In our stepper pipette's head, one part guides the dose dial, houses the dial's click plunger, and stops the pawl carrier on its way up.

Heights are from the tops of two bosses in the body, 13.4 mm either side of the stem's axis, drilled for 2.2 mm screws. The dial's hub is 16.7 mm across at +1.8 and 16.4 mm at its end, at −11.9. The dial's underside is at +5, and a thumb may press it down by 0.2 mm at most. The stem below the hub is 10 mm across and slides. The carrier's top, 21 mm wide with a 9.8 mm hub in the middle, must stop at −38.9 against 5.3 N. It is flat, but behind a line 5.5 mm ahead of the axis its edge is rounded by 2.25 mm. The plunger, 3.4 mm across (3.5 mm at its foot) and 5.5 mm long, stands 12.5 mm ahead of the axis with its tip at +5.7, on a spring 8.7 mm long. The body's bore is 21.5 mm wide at −38.9.

Yearly need: 10,000.

Since a hub turns in this part and a plunger slides in it, I make it in acetal, for its low friction. It is moulded as a tube under a 32.4 mm plate, and the plate takes the two screws.

The upper bore leaves the hub 0.13 mm a side. A ledge at −12.1 catches the hub after 0.2 mm. The plunger's housing ends 0.35 mm below the dial, so a hard thumb lands the dial on the ledge and not on the housing. The ledge's 10.5 mm hole lets the stem through.

Below it the tube runs on to −38.9, where its end ring, 16.6 to 19.4 mm across, meets the carrier's flat ahead of the hub and behind it. At the sides the ring stands over the rounded edge. 

The plunger's pocket is 13.2 mm deep and holds 4.5 mm of the plunger's length, which keeps it upright as the dimples push it sideways. Two cores meet at the ledge, so the mould needs no slides.

The model, in CadQuery:

```python
"""Stop sleeve. Carries the dial and its detent, and ends the carrier's return."""

from math import radians, tan
import cadquery as cq

DRAFT = 0.6
STROKE = 8.5
RESERVE = 0.5  # the rack's travel left after the last dose
BOSS_Y = 13.4
BOSS_TOP = 168.4
DIAL_TOP = 175.2
DIAL_WALL = 1.8
HUB_R = 8.4
SEAT_Z = 156.3
PLATE_R = 16.2
PLATE_THICK = 1.8
SLEEVE_R = 10.1
PLUNGER_R, PLUNGER_LENGTH, CROWN_HALF, CROWN_RISE = 1.7, 5.5, 0.75, 0.03
PLUNGER_SPRING = dict(wire=0.45, outer=3, active_coils=10, free_length=11.7, fitted_length=8.7)
DETENT_X, DIMPLE_R, DIMPLE_SLOPE = 12.5, 1.65, 35
PAWL_TIP = (4.35, -12.3)
CARRIER_ROOF = 2
CARRIER_DROP = 4.2
TOP_TOOTH_Z = 102


def lean(length, angle=DRAFT):
    return length * tan(radians(angle))


DIAL_CEILING = DIAL_TOP - DIAL_WALL
PLUNGER_BORE_R = PLUNGER_R + 0.1
DETENT_Z = DIAL_CEILING + lean(DIMPLE_R - CROWN_HALF, DIMPLE_SLOPE) + CROWN_RISE - PLUNGER_LENGTH
DETENT_SEAT = DETENT_Z - PLUNGER_SPRING["fitted_length"]
STROKE_END = TOP_TOOTH_Z + RESERVE  # of the pawl's tip
PAWL_Z = STROKE_END - PAWL_TIP[1] + STROKE
CARRIER_TOP = PAWL_Z + CARRIER_DROP + CARRIER_ROOF

stop, end, seat = SEAT_Z - BOSS_TOP, CARRIER_TOP - BOSS_TOP, DETENT_SEAT - BOSS_TOP
bore, pocket_top = HUB_R + 0.1, DIAL_CEILING - 0.35 - BOSS_TOP

sleeve = (
    cq.Workplane("XZ")
    .polyline([
        (bore, PLATE_THICK), (bore - lean(PLATE_THICK - stop), stop), (5.25, stop), (5.25, stop - 2), (8, stop - 2), (8 + lean(stop - end), end),
        (SLEEVE_R - lean(-end), end), (SLEEVE_R, 0), (PLATE_R, 0), (PLATE_R - 0.3, PLATE_THICK),
    ])
    .close()
    .revolve(360, (0, 0, 0), (0, 1, 0))
)

# The detent's pocket, drafted both ways from the plate's underside
pocket_r, pocket_end = PLUNGER_BORE_R + 1.25, seat - 1.4
pocket = (
    cq.Workplane("XZ", origin=(DETENT_X, 0, 0))
    .polyline([
        (0, pocket_end), (pocket_r - lean(-pocket_end, 1.5), pocket_end), (pocket_r, 0),
        (pocket_r - lean(pocket_top, 1.5), pocket_top), (0, pocket_top),
    ])
    .close()
    .revolve(360, (0, 0, 0), (0, 1, 0))
)
plunger_bore = cq.Solid.makeCone(
    PLUNGER_BORE_R - 0.04, PLUNGER_BORE_R + 0.08, pocket_top - seat, pnt=cq.Vector(DETENT_X, 0, seat)
)
boss_holes = cq.Workplane("XY").pushPoints([(0, BOSS_Y), (0, -BOSS_Y)]).circle(1.25).extrude(PLATE_THICK)

result = sleeve.union(pocket).cut(cq.Workplane(obj=plunger_bore)).cut(boss_holes)
```
